- Closes the front of a bench instrument under its window, and holds the foot of the front cover, which technicians pull off by hand for repairs.
- Position: x from the middle, y back from the front face, z up from the bench, mm.
- Window above: lower edge z=48.5, front face y=0. A tongue hangs from it behind the band, z=42.5 to 48.5, y=2.5 to 4.5, x=-7 to 167.5, to be bonded.
- Ends: x=-12, beside a sample tray, and x=172.5, in line with the side panel, which starts at y=12.
- Base below: front wall y=12 to 14.5, upper edge z=14. Between x=-63 and 63 this wall curves back out of reach.
- A steel case starts at y=22.
- Visible face; solvent drips. Yearly: 3,000.

A visible cover that must come off by hand without tools asks for moulded snaps, so the band is injection moulded in flame-retardant PC-ABS.

It is a shallow tray with a skin of 2.5 mm and rims at the ends and below, 12 mm deep. The top is open for the window's tongue, which bonds to the back of the skin. A groove 1 mm high and 0.5 mm deep draws a shadow line under the window.

Two snap arms, nearly 14 mm wide at the root, run back over the base's front wall and hook behind it. They sit at x = 85 and 145, where that wall is straight. Each is 1.6 mm thick at the root and 12 mm long, and must bend by 0.85 mm: 1.5 × 1.6 × 0.85 / 12² is a strain of 1.4 %, which the material bears again and again. A return ramp of 45° lets go under a firm pull. The tips end at y = 17.9, clear of the steel case.

The part in build123d (millimetres):

```python
"""Front band."""

import math
from build123d import *

WIDTH = 345
HALF = WIDTH / 2
FRONT = 12  # depth of the front cover
PLINTH = 14
WALL = 2.5
DRAFT = 1
COVE, ROOM_R = 0.8, 1  # radii inside the covers: where a wall meets the skin, and where two walls meet
SHUT_DRAFT = 3  # on the sides of notches, snaps and open ends, where the mould's halves shut on each other
BARB = 1
SNAP_W = 14
SNAP_T = 1.6
SNAP_LEAN = 0.25
SNAP_PLAY = 0.15
BAND_SNAPS = (85, 145)
BAND_Z = 14.3
BAND_TOP = 44
WINDOW_X = -12
WINDOW_Z = (48.5, 150.3)
RIGHT = (1, 0, 0)
REAR = (0, 1, 0)
UP = (0, 0, 1)


def rect(u0, u1, v0, v1, radius=0):
    with BuildSketch() as sketch:
        with Locations(((u0 + u1) / 2, (v0 + v1) / 2)):
            RectangleRounded(abs(u1 - u0), abs(v1 - v0), radius) if radius else Rectangle(abs(u1 - u0), abs(v1 - v0))
    return sketch.sketch


def outline(points, radius=0):
    """A polygon with rounded corners; a third number gives a corner its own radius."""
    if sum(a[0] * b[1] - b[0] * a[1] for a, b in zip(points, points[1:] + points[:1])) < 0:
        points = points[::-1]
    with BuildSketch() as sketch:
        Polygon(*[p[:2] for p in points], align=None)
        for p in points:
            if r := p[2] if len(p) > 2 else radius:
                fillet(sketch.vertices().sort_by_distance((p[0], p[1], 0))[0], r)
    return sketch.sketch


def prism(sketch, start, end, axis="z", draft=0, edge=0):
    """Extrudes a sketch from start to end along x (sketch in y, z), y (x, z) or z (x, y); draft narrows it toward the end, whose edge may be rounded."""
    plane = {"x": Plane.YZ.offset(start), "y": Plane.XZ.offset(-start), "z": Plane.XY.offset(start)}[axis]
    way = Vector({"x": RIGHT, "y": REAR, "z": UP}[axis]) * math.copysign(1, end - start)
    solids = []
    for face in sketch.faces():
        solid = Solid.extrude(plane * face, way * abs(end - start))
        if draft:
            solid = solid.draft([f for f in solid.faces() if abs(f.normal_at().dot(way)) < 0.5], Plane(plane.origin, z_dir=way), draft)
        if edge:
            solid = solid.fillet(edge, solid.faces().sort_by(Axis((0, 0, 0), way))[-1].edges())
        solids.append(solid)
    return solids


def pad(*sizes, **options):
    add(prism(*sizes, **options))


def cut(*sizes, **options):
    add(prism(*sizes, **options), mode=Mode.SUBTRACT)


def barb(root, catch, edge, way, t=SNAP_T):
    """Side view (along, across) of a snap arm that catches behind an edge; its return ramp of 45 degrees lets go under a firm pull."""
    run, face = math.copysign(1, catch - root), edge - way * SNAP_PLAY
    tip, back = catch + run * (BARB + 2.4), face - way * (SNAP_LEAN + t)
    return [(root, back), (tip, back + way * 0.3), (tip, face - way * 0.3), (catch + run * (BARB + 0.5), face + way * BARB), (catch + run * BARB, face + way * BARB), (catch, face), (root, face - way * SNAP_LEAN)]


def across_snaps(places, low, high, more=0):
    """Rectangles as wide as the snaps, and more on each side."""
    return Sketch([rect(u - SNAP_W / 2 - more, u + SNAP_W / 2 + more, low, high) for u in places])


BAND_CATCH = FRONT + WALL


def snap_slots(places, z, root, catch):
    """Free the front cover's snap arms at their sides, and taper them."""
    taper = (catch + 4 - root) * math.tan(math.radians(SHUT_DRAFT))
    return prism(across_snaps(places, z - 6, z + 6, taper + 1.2) - across_snaps(places, z - 7, z + 7, -taper - 0.1), catch + 4, root, "y", SHUT_DRAFT)


def band_room():
    return prism(rect(WINDOW_X + WALL, HALF - WALL, BAND_Z + WALL, WINDOW_Z[0] + 4, ROOM_R), FRONT, WALL, "y", SHUT_DRAFT, COVE)


with BuildPart() as band:
    pad(rect(WINDOW_X, HALF, BAND_Z, WINDOW_Z[0] - 0.1, 1.5), FRONT, 0, "y", DRAFT, 1)
    add(band_room(), mode=Mode.SUBTRACT)
    cut(rect(WINDOW_X, HALF, BAND_TOP, BAND_TOP + 1), 0, 0.5, "y")  # shadow line under the window
    cut(across_snaps(BAND_SNAPS, BAND_Z - 1, BAND_Z + WALL + 2, 0.5), FRONT, WALL, "y")
    for x in BAND_SNAPS:  # snaps behind the base's front wall
        pad(outline(barb(WALL, BAND_CATCH, PLINTH, -1)), x - SNAP_W / 2, x + SNAP_W / 2, "x")
    add(snap_slots(BAND_SNAPS, BAND_Z, WALL, BAND_CATCH), mode=Mode.SUBTRACT)

result = band.part
```
